- Encloses a robot's battery from above and carries electronics. The battery slides out rearward beneath it.
- Datum: robot's centre on the floor; x across, y rearward, mm.
- Battery: 182 wide, y ±122, top at 278.3, with folded handles 4 high. Two 8 mm foam cushions above it should be squeezed by about a quarter.
- Seats: ledges at height 92.8, M4 threads at (±70, −149) and (±107.5, 149).
- A bar crosses the front ledge at y = −155, underside at 99.8; its blocks start at x = ±96.6.
- Inverter, 1.7 kg, on the front: M4 at x ±70, heights 129 and 261.
- Boards on top: M3 at (±75, −107/−47/5/59) and (±21, −21).
- A computer hangs above, from 331 up.
- In a knock of 1 g the battery leans forward with about 120 N at height 240.
- Indoors; 100 a year.

One sheet does both jobs: folded to a hat section it makes a front wall for the inverter, a roof for the boards, and feet. I take 1.9 mm aluminium 5052, which folds without cracking and is light for its size. It is too thin to tap, so it has holes for pressed-in clinch nuts and standoffs.

The roof's underside is at 284.2 mm, 5.9 mm above the battery. That squeezes the 8 mm cushions by 26% and lets the 4 mm handles pass with 1.9 mm to spare.

The rear must stay open. There the roof widens to 240 mm and comes down in two legs, 25 mm wide and 190 mm apart, so the battery passes with 4 mm on each side.

The front wall is 184 mm wide, which keeps its foot between the bar's blocks. The foot is a single sheet thick, and even its screw heads stay about 3 mm under the bar.

The part in build123d (millimetres):

```python
"""Battery cover. Shuts the battery in from above and carries the electrics; behind, it stands on two legs beside the battery's way."""

import math
from build123d import *

BRACKET_T = 1.9
CHASSIS_T = 4.76
CLEAR = {2: 2.4, 3: 3.4, 4: 4.5, 5: 5.5, 6: 6.6, 8: 9, 10: 11}
CLINCH = {3: (4.2, 6.3, 1.5), 4: (5.4, 7.9, 2)}  # hole, body across, body high
STANDOFF_D = 4.2
SIDES = (1, -1)  # left, right
TUB_Z = 40
TUB_TOP = TUB_Z + CHASSIS_T
CASTOR_H = 88
LEDGE_TOP = CASTOR_H + CHASSIS_T
BATTERY = (182, 244, 233)
PAD_T = 0.5
BATTERY_Z = TUB_TOP + PAD_T
BATTERY_TOP = BATTERY_Z + BATTERY[2]
CUSHION_GAP = 5.9
COVER_W, COVER_IN, COVER_FOOT, COVER_SCREW, COVER_LEG, COVER_EAR = 184, 128, 158, (70, 149), (95, 120), (104, 123)  # the rear legs' edges in x; the top's edges in y, beside and between them
COVER_OUT, COVER_TOP = COVER_IN + BRACKET_T, BATTERY_TOP + CUSHION_GAP + BRACKET_T
INVERTER_Z = 195
INVERTER_SCREWS = [(x, z) for x in (-70, 70) for z in (-66, 66)]
IMU_Y, IMU_SCREW_X = -21, 21
BOARDS = {  # middle, size, screws, mounting holes, and the middle of each socket
    "Power board": dict(y=32, size=(160, 64), corner=3, screw=3, holes=[(x, y) for x in (-75, 75) for y in (-27, 27)], sockets={
        "supply": (-12, 25), "key switch": (-40, 25), "safety": (-73, 0), "computer": (56, 25), "camera hub": (64, 17), "lidar": (73, 0), "control": (60, -26)}),
    "Control board": dict(y=-77, size=(160, 70), corner=3, screw=3, holes=[(x, y) for x in (-75, 75) for y in (-30, 30)], sockets={
        "link": (-4, 28), "computer": (40, 28), "supply": (60, 28), "left drive": (73, 10), "right drive": (-73, 10), "left sonar": (73, -12), "right sonar": (-73, -12),
        "front sonar": (-48, -28), "rear sonar": (-52, 28), "button": (8, -28), "keys": (40, -28)}),
    "Safety board": dict(y=0, size=(194, 112), corner=3, screw=4, holes=[(s * x, y) for s in SIDES for x, y in ((64, -49), (80, 31))], sockets={  # this board and the next are not on the cover
        **{f"radar {k + 1}": (19.5 * k - 63, 49) for k in range(4)}, "stop": (16, 49), "fan 1": (32, 49), "fan 2": (44, 49), "fan 3": (56, 49), "light line": (68, 49),
        "precharge": (-79, -49), "link": (-30, -49), "contactor 2": (6, -49), "contactor 1": (23, -49), "left brake": (37, -49), "right brake": (47, -49), "supply": (80, -49),
        "inverter": (-91, -22), "speed": (-91, 8), "release": (91, 2), "charge": (91, -13), "reset": (91, -31)}),
    "Key board": dict(y=-202, size=(102, 70), corner=3, screw=3, holes=[(x, y) for x in (-46, 46) for y in (-24, 14)], sockets={"keys": (30, 31)}),
}
DOWN = (Align.CENTER, Align.CENTER, Align.MAX)


def facing(point, way, up):
    """A place at the point whose z runs the given way, and whose y runs the way called up."""
    return Plane(origin=point, x_dir=Vector(up).cross(Vector(way)), z_dir=way).location


def folded(plane, corners, t):
    """Section of bent sheet: the corners lie on one face, the metal is on their left, the inside radius is t."""
    points = [Vector(*c) for c in corners]
    ways = [(b - a).normalized() for a, b in zip(points, points[1:])]
    lefts = [Vector(-w.Y, w.X) for w in ways]
    with BuildSketch(plane) as section:
        with BuildLine():
            for off in (0, t):
                start = points[0] + lefts[0] * off
                for corner, a, b, m, n in zip(points[1:], ways, ways[1:], lefts, lefts[1:]):
                    hand = math.copysign(1, a.cross(b).Z)
                    back = (2 * t if hand > 0 else t) * math.tan(math.radians(a.get_angle(b)) / 2)
                    enter, leave = corner - a * back + m * off, corner + b * back + n * off
                    Line(start, enter)
                    TangentArc(enter, leave, tangent=a)
                    start = leave
                Line(start, points[-1] + lefts[-1] * off)
            Line(points[0], points[0] + lefts[0] * t)
            Line(points[-1], points[-1] + lefts[-1] * t)
        make_face()
    return section.sketch


def holes(places, d, depth=None):
    """Drills down from each place: right through, or so deep."""
    with Locations(*places):
        if depth is None:
            Hole(d / 2)
        else:
            Cylinder(d / 2, depth, align=DOWN, mode=Mode.SUBTRACT)


COVER_SCREWS = [(s * x, y) for x, y in ((COVER_SCREW[0], -COVER_SCREW[1]), (sum(COVER_LEG) / 2, COVER_SCREW[1])) for s in SIDES]


def board_holes(name):
    return [(x, BOARDS[name]["y"] + y) for x, y in BOARDS[name]["holes"]]


def on_cover(x, z):
    """A place on the outside of the battery cover's front wall, with y up."""
    return facing((x, -COVER_OUT, z), (0, -1, 0), (0, 0, 1))


WALL_SCREWS = [on_cover(x, INVERTER_Z + z) for x, z in INVERTER_SCREWS]
COVER_STANDOFFS = board_holes("Power board") + board_holes("Control board") + [(s * IMU_SCREW_X, IMU_Y) for s in SIDES]

under, (leg_in, leg_out), (ear, back) = COVER_TOP - BRACKET_T, COVER_LEG, COVER_EAR
with BuildPart() as cover:
    extrude(folded(Plane.YZ, [(-COVER_FOOT, LEDGE_TOP), (-COVER_IN, LEDGE_TOP), (-COVER_IN, under), (COVER_IN, under), (COVER_IN, LEDGE_TOP), (COVER_FOOT, LEDGE_TOP)], BRACKET_T), leg_out, both=True)
    with BuildSketch() as plan:
        half = [(COVER_W / 2, -COVER_FOOT), (COVER_W / 2, ear), (leg_out, ear), (leg_out, COVER_FOOT), (leg_in, COVER_FOOT), (leg_in, back)]
        Polygon(*half, *[(-x, y) for x, y in half[::-1]], align=None)
        fillet([v for v in plan.vertices() if abs(v.Y - back) > 1], 6)
    extrude(amount=COVER_TOP, mode=Mode.INTERSECT)
    holes(COVER_SCREWS, CLEAR[4])
    holes(COVER_STANDOFFS, STANDOFF_D)
    holes(WALL_SCREWS, CLINCH[4][0], BRACKET_T)

result = cover.part
```
